- Top plate of a four-wheel rail trolley with a jack in its middle. It ties the two side plates together and gives a fitter somewhere to stand.
- Datum: the jack's axis, x along the rails, y across.
- The jack's barrel, 262 mm in diameter, comes up through the deck.
- Side plates stand below at y 140 to 160 on both sides, with top edges from x −473 to 405.
- The wheels' inner faces are at y ±313. The front pair rocks, so stay within ±300.
- An oil valve with an M14 × 1.5 thread stands at x 0, y 222.
- Loads: 1.5 kN at the edge from a person; up to 27 kN sideways from the barrel.
- Outdoors. 20 a year.

A single flat sheet ties both side plates along their whole top edges, so S355 plate cut by laser is the plain answer. It measures 880 × 486 mm and is 10 mm thick.

The width lets it reach 83 mm beyond each side plate, far enough to carry the valve at y 222, and still keeps 70 mm to the wheels. A person at the edge gives 1.5 kN × 83 mm = 125 N m. Spread over 150 mm of plate, that is 50 MPa.

The hole for the barrel is 263 mm wide. The barrel drops in freely, and after 0.5 mm of lean the deck supports it. The valve's hole is tapped directly, because 10 mm gives more than six turns.

The corners are cut by 58 mm, and the rear edge has a notch 224 mm wide and 22 mm deep. The cut edges are broken for hands and paint.

CAD program (FreeCAD, mm):

```python
"""Small deck."""

import FreeCAD as App
import Part
from FreeCAD import Vector

SMALL_DECK_X = (-473, 407)
SMALL_DECK_W = 486
SMALL_DECK_T = 10
SMALL_DECK_CLIP = 58
SMALL_DECK_NOTCH = (22, 224)
SMALL_BARREL_D = 262
RISER_Y = 222

(x0, x1), y, (depth, width) = SMALL_DECK_X, SMALL_DECK_W / 2, SMALL_DECK_NOTCH
clip = SMALL_DECK_CLIP
points = [
    (x0 + clip, -y),
    (x1 - clip, -y),
    (x1, -y + clip),
    (x1, -width / 2),
    (x1 - depth, -width / 2),
    (x1 - depth, width / 2),
    (x1, width / 2),
    (x1, y - clip),
    (x1 - clip, y),
    (x0 + clip, y),
    (x0, y - clip),
    (x0, -y + clip),
]
outline = Part.makePolygon([Vector(px, py, 0) for px, py in points + points[:1]])
piece = Part.Face(outline).extrude(Vector(0, 0, SMALL_DECK_T))

barrel = Part.makeCylinder(SMALL_BARREL_D / 2 + 0.5, SMALL_DECK_T + 2, Vector(0, 0, -1))
riser = Part.makeCylinder(7, SMALL_DECK_T + 2, Vector(0, RISER_Y, -1))
piece = piece.cut(barrel).cut(riser)

result = piece
Part.show(result)
```
